The pilot of a small drone sees through a camera in the nose. Design its holder, measured from the centre of the camera's back face.

- Camera: 19 mm wide, 10 mm deep behind its lens, 7 g. It has an M2 thread in each side, 5 mm ahead of the back face, and its plug comes out of the middle of the back.
- Body: two M3 threads facing aft, 18 mm left and right of the centre, in the plane of the back face.
- Screws for the body are driven from behind, through the belly opening.
- The view is straight ahead and must not shift with vibration.
- 40 a year, inside the body.

The camera's threads are in its sides and the body's face aft, so the holder has to turn a corner. A 2 mm back plate, 44 x 12 mm, lies on the body's two threads, and two cheeks reach 10 mm forward along the camera.

The cheeks stand 19.3 mm apart, with a 0.5 mm chamfer to start the camera. A gap of the camera's own 19 mm leaves no play: a print that comes out 0.2 mm narrow jams at the cheeks' stiff roots, before the camera's back reaches the plate. An M2 screw goes through each cheek and draws it in by the spare 0.15 mm. Two screws on one axis would let the camera nod, but its back rests on the plate, and that fixes the view. A 10 x 6 mm slot in the plate passes the plug.

It is printed in PA12 on edge, so that the layers run from the plate into both cheeks. Laid flat, the cheeks' roots would depend on the bond between layers.

CAD program (build123d, mm):

```python
"""Camera bracket. A back plate with two cheeks; z points aft, from the plane of the camera's back."""

from build123d import *

CUT = Mode.SUBTRACT
OUT = (1, 0, 0)
PLAY = 0.3  # on width, round a bought part
LEAD_IN = 0.5
M3_CLEAR = 3.4
M2_CLEAR = 2.4
CAMERA = (19, 10)
BRACKET_T, BRACKET_SCREW_X = 2, 18


def block(x0, x1, y0, y1, z0, z1, plane=Plane.XY):
    corner = (min(x0, x1), min(y0, y1), min(z0, z1))
    return Solid.make_box(abs(x1 - x0), abs(y1 - y0), abs(z1 - z0), Plane(corner)).moved(plane.location)


def rod(start, way, d, length):
    return Solid.make_cylinder(d / 2, length, Plane(Vector(start), z_dir=Vector(way)))


def both_sides(shape):
    return [shape, shape.mirror(Plane.YZ)]


width, depth = CAMERA[0] + PLAY, CAMERA[1]  # of the room between the cheeks
with BuildPart() as bracket:
    with BuildSketch():
        RectangleRounded(2 * BRACKET_SCREW_X + 8, 12, 4)
        with GridLocations(2 * BRACKET_SCREW_X, 0, 2, 1):
            Circle(M3_CLEAR / 2, mode=CUT)
        RectangleRounded(10, 6, 2, mode=CUT)  # for the camera's plug
    extrude(amount=BRACKET_T)
    add(both_sides(block(width / 2, width / 2 + BRACKET_T, -5, 5, -depth, 0)))
    chamfer([e for e in bracket.edges().group_by(Axis.Z)[0] if abs(abs(e.center().X) - width / 2) < 0.01], LEAD_IN)
    add(rod((-width, 0, -depth / 2), OUT, M2_CLEAR, 2 * width), mode=CUT)

result = bracket.part
```
